The road wheels of our 220 kg robot must come off by hand. Please design the hub between wheel and axle; at four a robot we need 400 a year.

Zero is the outer face of the drive sprocket, measured outward. The sprocket has a 42 mm bore and two 10.2 mm holes, 14 deep, 30 mm either side of the axis. Inside its bore a 24.96 mm axle is free from -15 and ends at +10.

The tyre's middle is at 76. The wheel disc bears at 73.5; it has a 44.4 mm centre hole and four 9 mm holes on a 72 mm circle. A bought latch seats at 84.5, with a 20 mm body 14 deep and a 15 mm pin that reaches into the axle, where three segments lock in a groove while its lever is shut. It pulls the hub inward with 8 kN and must stay with the wheel.

One wheel may carry 1,080 N and pass 160 N·m. The wheel must stay on the axle if the latch works slack. Mud and water get everywhere.

If the latch goes slack, the axle itself has to carry the wheel. The hub therefore has a 41.5 mm nose that enters the sprocket's bore, and a 25 mm bore that slides about 25 mm onto the axle. The bore carries the load but doesn't keep the wheel from sliding off: the latch's segments do that, and slack or not they stay in the axle's groove while the lever is shut. But a slack latch has no spring force left to hold its lever: if that shakes open, the segments sink and the wheel can slide off. The latch as chosen has no catch, so this need isn't met yet; it must be bought with one that locks the lever shut and opens by hand.

With the latch shut, a 78 mm foot bears on the sprocket. The wheel's weight tries to tip it with 1,080 N × 76 mm = 82 N·m, while 8 kN at the foot's edge resists with 308 N·m, so the foot stays down.

Torque goes through two 10 mm dowels pressed 20 mm into the foot: 160 / 0.06 = 2.7 kN each, about 13 MPa on average in the hub's aluminium.

A 92 mm flange takes the disc, with four M8 threads 15 deep, and a 44 mm spigot centres it. The bore narrows to 20 mm for the latch, which is pressed in and leaves with the wheel.

All of this is round, so it is turned from 6061-T6 bar, drilled in a jig, reamed to 9.97 mm for the dowels, and anodised.

The part in build123d (millimetres):

```python
"""Wheel hub. Its foot bears on the drive sprocket, and its nose slides 25 onto the axle, which carries the wheel even with the latch slack. The latch is pressed into it, and comes off with the wheel.
Z points outward from the middle of the robot; the outer face of the drive sprocket, the brief's zero, lies at z = 218."""

import math
from build123d import *

AXLE_D = 25
AXLE_END = 228
TYRE_Y = 294
RIM_T = 2.5
RIM_PCD = 72
HUB_D = 44
HUB_END = 302.5
DRIVE_PIN_R = 30
LOCK_SEAT = 20
HUB_SEAT = 200
WHEEL_HUB = 18
WHEEL_BORE = 42
MAIN_TRACK_Y = 200
PRESSED = -0.03
CUT = Mode.SUBTRACT
Z = Vector(0, 0, 1)


def polar(r, angle, z=0):
    return (r * math.cos(math.radians(angle)), r * math.sin(math.radians(angle)), z)


def circle(pcd, count, z=0, start=0):
    return [polar(pcd / 2, start + 360 * k / count, z) for k in range(count)]


def both(size, about=0):
    return (about - size, about + size)


def grid(xs, ys, zs):
    xs, ys, zs = (v if isinstance(v, (tuple, list)) else (v,) for v in (xs, ys, zs))
    return [(x, y, z) for x in xs for y in ys for z in zs]


def spun(outline, edge=0.5):
    """A solid of revolution about Z, from an anticlockwise outline (diameter, z[, chamfer]); square outer corners get a chamfer."""
    points = []
    for before, here, after in zip(outline[-1:] + outline[:-1], outline, outline[1:] + outline[:1]):
        p, size = Vector(here[0] / 2, here[1]), here[2] if len(here) > 2 else edge
        a, b = Vector(before[0] / 2, before[1]) - p, Vector(after[0] / 2, after[1]) - p
        size = min(size, 0.4 * a.length, 0.4 * b.length) if here[0] and abs(a.dot(b)) < 1e-6 and b.cross(a).Z > 0 else 0
        points += [p + a.normalized() * size, p + b.normalized() * size] if size else [p]
    return Solid.revolve(Face(Wire.make_polygon([(p.X, 0, p.Y) for p in points])), 360, Axis.Z)


def turned(*outline, edge=0.5, plane=Plane.XY, mode=Mode.ADD):
    add(plane * spun(outline, edge), mode=mode)


def holes(d, spots, way, depth, mouth=0):
    """Holes into the face that looks along way; mouth is the diameter of a 90 degree countersink or lead-in."""
    top = ((d, (d - mouth) / 2), (mouth, 0)) if mouth else ((d, 0),)
    tool = spun(((0, -depth), (d, -depth), *top, (0, 0)), 0)
    add([Plane(p, z_dir=way) * tool for p in spots], mode=CUT)


def tapped(m, spots, way, depth):
    holes(m, spots, way, depth)


start, nose, flange = MAIN_TRACK_Y + WHEEL_HUB, HUB_SEAT + 3, (TYRE_Y - RIM_T - 16, TYRE_Y - RIM_T)
with BuildPart() as hub:
    turned((AXLE_D, nose, 1), (WHEEL_BORE - 0.5, nose, 1), (WHEEL_BORE - 0.5, start), (78, start), (78, flange[0]), (92, flange[0]), (92, flange[1]), (HUB_D, flange[1]), (HUB_D, HUB_END),
           (LOCK_SEAT, HUB_END, 0), (LOCK_SEAT, AXLE_END + 1, 0), (AXLE_D, AXLE_END + 1))
    tapped(8, circle(RIM_PCD, 4, flange[1], 45), Z, 15)
    holes(10 + PRESSED, grid(0, both(DRIVE_PIN_R), start), -Z, 20)

result = hub.part
```
